A cabinet's door and its sealed lid are each shut by a keyed quarter-turn latch, and this part is the arm that swings behind a fixed ledge and holds them. The latch ends in a shoulder with an 8 mm square, 2.4 mm long, and an M5 screw with a 15 mm washer; with door or lid fully home, the ledge lies 0.5 mm outward of the shoulder's plane. It begins 20 mm from the latch's axis on the lid and 22 mm on the door, where a wall follows at 38 mm. Foam holds the lid 2 mm too high until the latch pulls it down by hand; both places together need 800 a year.

A flat arm would hit the edge of the lid's ledge. With the lid 2 mm high and only 0.5 mm of play, it would arrive 1.5 mm too high. So the arm is flat to 25 mm from the axis, and its last 10 mm are bent away by 12°. The tip then lies 10 x sin 12° = 2.1 mm lower and enters with 0.6 mm to spare. As the key turns, the ramp and then the flat draw the lid down on its foam.

The tip ends about 35 mm from the axis, 3 mm short of the wall at the door.

I cut it by laser from 2.5 mm DC01 and make the one bend. That thickness is 0.1 mm more than the square's length, so the washer clamps the arm and not the square. The hub is 18 mm wide, which leaves 4.9 mm beside the 8.2 mm square hole; the nose is 8 mm wide. Tumbling takes off the burrs, and 8 µm of zinc protects the sliding faces, where paint would rub off.

The part in CadQuery (millimetres):

```python
"""Latch cam. Its nose is bent away as a ramp, which draws the lid down on its seal."""

from math import cos, radians, sin, tan
import cadquery as cq

CAM_T = 2.5
CAM_REACH = 25
CAM_RAMP = (10, 12)

(ramp, angle), hub, nose = CAM_RAMP, 9, 4
slope = radians(angle)
tip = (CAM_REACH + ramp * cos(slope), -ramp * sin(slope))
back = (tip[0] - CAM_T * sin(slope), tip[1] - CAM_T * cos(slope))
bend = CAM_REACH - 2 * CAM_T * tan(slope / 2)  # where the bend starts


def on_bend(r, a):
    """The point of the bend at radius r, an angle a from its start."""
    return (bend + r * sin(a), -2 * CAM_T + r * cos(a))


# Sheet folded along the ramp, the metal below the path
sheet = (
    cq.Workplane("XZ")
    .moveTo(-10, 0)
    .lineTo(bend, 0)
    .threePointArc(on_bend(2 * CAM_T, slope / 2), on_bend(2 * CAM_T, slope))
    .lineTo(*tip)
    .lineTo(*back)
    .lineTo(*on_bend(CAM_T, slope))
    .threePointArc(on_bend(CAM_T, slope / 2), on_bend(CAM_T, 0))
    .lineTo(-10, -CAM_T)
    .close()
    .extrude(hub, both=True)
)

# Outline seen from above
side = [(CAM_REACH + ramp, nose), (CAM_REACH - 4, nose), (8, hub), (-10, hub)]
outline = (
    cq.Workplane("XY")
    .polyline(side + [(x, -y) for x, y in side[::-1]])
    .close()
    .extrude(-2 * CAM_T)
    .edges("|Z and (not >X)")
    .fillet(6)
)

piece = sheet.intersect(outline)
piece = piece.faces(">X").edges("not |Y").fillet(2)
piece = piece.cut(cq.Workplane("XY").box(8.2, 8.2, 6))

result = piece
```
